On a small mill-drill the saddle's feed screw needs a bearing at the front of the base. Positions are from the screw axis where it leaves the base's upright front face.
- Base: flat face 66 mm wide, with M6 threads 22 mm to each side and 1.5 mm below the axis.
- Screw: 9.96 mm journal. An 18 mm collar bears on the bearing's rear, level with the base's face.
- Handwheel hub: face 43 mm forward, running on a 10.5 × 20 × 2 mm washer, with 0.03 mm end play.
- Index ring: 23.95 mm bore, 4 mm wide, pressed on with its front 42.5 mm forward.
- Rubber way cover: its end lies level, 14 mm above the axis, under a 10 mm strip centred 27 mm forward. The strip has two M4 screws 48 mm apart.
- Feed force 500 N either way, turned slowly by hand, oiled from a can, among swarf.
- 3,000 a year; cost matters more than the lightest turning.

A plain bearing is enough for a screw turned slowly by hand, and it costs less than ball bearings. Grey iron runs well against oiled steel, so the casting itself is the bearing. Sand casting also forms plate, boss and shelf in one piece; only the working faces and holes are machined.

The 10 mm bore guides the journal over 41 mm. The screw's collar presses on the rear face with 500 N/176 mm² = 2.8 MPa. At the front the washer lies in a recess 1.5 mm deep and stands proud to meet the hub. The boss's last 4 mm are turned to 24 mm for the index ring.

The shelf reaches 32 mm forward and is milled flat on top for the way cover. It is about 9.5 mm thick, because the M4 holes with their drill points go 8.6 mm deep. The M6 heads are sunk in the 17 mm plate. A hole on the left takes a ball oiler and leads straight into the bore.

The part in CadQuery (millimetres):

```python
"""Screw seat. The plain bearing of the saddle's screw, on the front of the base.

z runs forward along the screw's axis from the base's face; y points up.
"""

from math import radians, tan
import cadquery as cq

PITCH = {3: 0.5, 4: 0.7, 5: 0.8, 6: 1, 8: 1.25, 10: 1.5, 12: 1.75, 24: 3}
TAP_DRILL = {3: 2.5, 4: 3.3, 5: 4.2, 6: 5, 8: 6.8, 10: 8.5, 12: 10.2}
CLEAR = {3: 3.4, 4: 4.5, 5: 5.5, 6: 6.6, 8: 9, 10: 11}
COUNTERBORE = {3: 6.5, 4: 8, 5: 9.5, 6: 11, 8: 14}
OILER_HOLE = 5.98
DRAFT = 1.5
CAST_EDGE = 2
SEAT_TAP_SIZE = 6
STRIP_TAP = (4, 6.2)
SEAT_HALF = 33
JOURNAL_D = 10
Y_SEAT_L = 43
Y_SEAT_T = 17
Y_SEAT_R = 14
SHELF_L, SHELF_T = 32, 9.5  # the screw seat reaches forward under the way cover
INDEX_L = 4
Y_INDEX_D = 24
DIAL_GAP = 0.5
SUNK = 6.5
Y_END_PLAY = 0.03
WASHER_SEAT_D, WASHER_SEAT_Z = 20.5, Y_SEAT_L - 2 - Y_END_PLAY
STRIP_W = 10
STRIP_PITCH = 48

Y_SEAT_HOLES = [(x, -1.5) for x in (-22, 22)]
SEAT_END = Y_SEAT_L - DIAL_GAP


def plate(half, y0, y1, length, corner):
    """A rounded plate. With draft it narrows toward its far end, whose edge has a radius of 1."""
    outline = (
        cq.Sketch()
        .rect(2 * half, y1 - y0)
        .vertices()
        .fillet(corner)
        .moved(cq.Location(cq.Vector(0, (y0 + y1) / 2, 0)))
    )
    return (
        cq.Workplane("XY")
        .placeSketch(outline)
        .extrude(length, taper=DRAFT)
        .faces(">Z")
        .edges()
        .fillet(1)
    )


def tap(size, depth):
    """Blind tapped holes, drilled two pitches deeper than the thread."""
    drill = TAP_DRILL[size]
    bottom = depth + 2 * PITCH[size]
    return (
        cq.Workplane("XY")
        .polyline([
            (0, 0),
            (size / 2, 0),
            (size / 2, -depth),
            (drill / 2, -depth),
            (drill / 2, -bottom),
            (0, -bottom - 0.3 * drill),
        ])
        .close()
        .revolve(360, (0, 0, 0), (0, 1, 0))
    )


def boss(radius, z1, face):
    """Drafted bosses that rise from a plate's face in a fillet."""
    lean, toe = tan(radians(DRAFT)), radius + CAST_EDGE + 0.2
    return (
        cq.Workplane("XZ")
        .polyline([
            (0, 0),
            (toe + lean * face, 0),
            (toe, face),
            (radius, face),
            (radius - lean * (z1 - face), z1),
            (0, z1),
        ])
        .close()
        .revolve(360, (0, 0, 0), (0, 1, 0))
        .edges("%CIRCLE")
        .edges(cq.selectors.RadiusNthSelector(1))
        .fillet(CAST_EDGE)
    )


def index_collar(d, end):
    """The true end of a cast boss, next to a dial."""
    return cq.Workplane("XY", origin=(0, 0, end - INDEX_L)).circle(d).circle(d / 2).extrude(INDEX_L)


SEAT_STRIP_HOLES = [(side * STRIP_PITCH / 2, Y_SEAT_R, SHELF_L - STRIP_W / 2) for side in (-1, 1)]

seat = (
    plate(SEAT_HALF - 1, -10, Y_SEAT_R + 3.8, Y_SEAT_T, 2)
    .union(plate(SEAT_HALF - 1.5, Y_SEAT_R - SHELF_T - 0.8, Y_SEAT_R + 3.3, SHELF_L, 2.5))
    .union(boss(Y_SEAT_R - 0.1, SEAT_END, Y_SEAT_T))
)

# flat top
seat = seat.cut(cq.Workplane("XZ", origin=(0, Y_SEAT_R, 0)).rect(100, 200).extrude(-10))

seat = seat.cut(index_collar(Y_INDEX_D, SEAT_END))

# journal and washer seat
seat = (
    seat.copyWorkplane(cq.Workplane("XY", origin=(0, 0, SEAT_END)))
    .pushPoints([(0, 0)])
    .cboreHole(JOURNAL_D, WASHER_SEAT_D, SEAT_END - WASHER_SEAT_Z)
)

# holes for cap screws
seat = (
    seat.copyWorkplane(cq.Workplane("XY", origin=(0, 0, Y_SEAT_T)))
    .pushPoints(Y_SEAT_HOLES)
    .cboreHole(CLEAR[SEAT_TAP_SIZE], COUNTERBORE[SEAT_TAP_SIZE], SUNK)
)

for hole in SEAT_STRIP_HOLES:
    seat = seat.cut(tap(*STRIP_TAP).translate(hole))

# oiler hole, from the side of the boss into the journal
seat = seat.cut(
    cq.Workplane("YZ", origin=(0, 0, Y_SEAT_T + 12)).circle(OILER_HOLE / 2).extrude(-14)
)

result = seat
```
